Make a holder for the shock absorber that ends a battery drawer's travel; 160 a year, four to a cart. Take the inner face of an upright hanger, 60 wide and 15 thick, as datum. The damper is an M20 x 1.5 threaded body with a lock nut, its axis level, along the drawer's travel and 50 from that face. It pushes with about 2 kN. The hanger has two 11 mm holes, 14 above and 14 below the axis. The drawer's wall passes 72 from the hanger, and its runner 50 below the axis. A striker on the runner must first travel through this space, so the holder is fitted once the drawer is in.

Because the striker has to go by first, the block is bolted on and not welded. It is a sawn piece of 50 x 30 flat bar in S355, 65 long, with one end against the hanger. Its free end stays 7 from the drawer's wall and its lower side 25 over the runner.

The damper screws through the 30 thickness, 50 from the hanger, which gives 20 turns of thread for setting its position before the nut locks it.

Two M10 threads enter the end, 28 apart and 18 deep. Their drill holes stop at 24, which leaves 16 of metal before the damper's bore. The 2 kN acts 50 out: 100 N m, or 13 MPa in the block. It tries to lever the block off over its 15 half thickness, which puts about 3.3 kN on each bolt.

CAD program (CadQuery, mm):

```python
"""Damper block. Its end at +z is bolted to a tray hanger, once the drawer's striker has gone by."""

import cadquery as cq

CELL, COLUMNS, ROWS = (171, 151, 330), 3, 8
BAND_T = 4
CELL_X, CELL_Y = CELL[0] + 2 * BAND_T, CELL[1] + 2 * BAND_T
TRAY_SIDE_T = 4
TRAY_INSIDE = (COLUMNS * CELL_X, ROWS * CELL_Y)
TRAY_W = TRAY_INSIDE[0] + 2 * TRAY_SIDE_T
DRAWER_PLAY = 2
RUNNER_T = 30
RUNNER_OUT = TRAY_W / 2 + RUNNER_T
CHANNEL_W = 40
CHANNEL_X = RUNNER_OUT + DRAWER_PLAY + CHANNEL_W
DAMPER_D = 20
DAMPER_X = RUNNER_OUT - 8
DAMPER_BLOCK = (50, 30, 65)
BLOCK_BOLT = 14
BLOCK_THREAD = 18
SIDES = (-1, 1)


def grid(x, y):
    """The two or four points at plus and minus x and y."""
    return sorted({(a * x, b * y) for a in SIDES for b in SIDES})


def flat_bar(sizes, holes=()):
    """Flat bar (width, thickness, length) along z, with holes (x, z, diameter) through its thickness."""
    bar = cq.Workplane("XY").box(*sizes)
    for x, z, d in holes:
        bar = bar.cut(cq.Workplane("XZ").center(x, z).circle(d / 2).extrude(sizes[1], both=True))
    return bar


BLOCK_X, BLOCK_DRILL = CHANNEL_X - DAMPER_BLOCK[2] / 2, BLOCK_THREAD + 6

blank = flat_bar(DAMPER_BLOCK, [(0, DAMPER_X - BLOCK_X, DAMPER_D)])  # M20 x 1.5
block = (
    blank
    .faces(">Z").workplane()
    .pushPoints(grid(BLOCK_BOLT, 0)).hole(10, BLOCK_THREAD)  # M10
    .faces(">Z").workplane()
    .pushPoints(grid(BLOCK_BOLT, 0)).hole(8.5, BLOCK_DRILL)
)

result = block
```
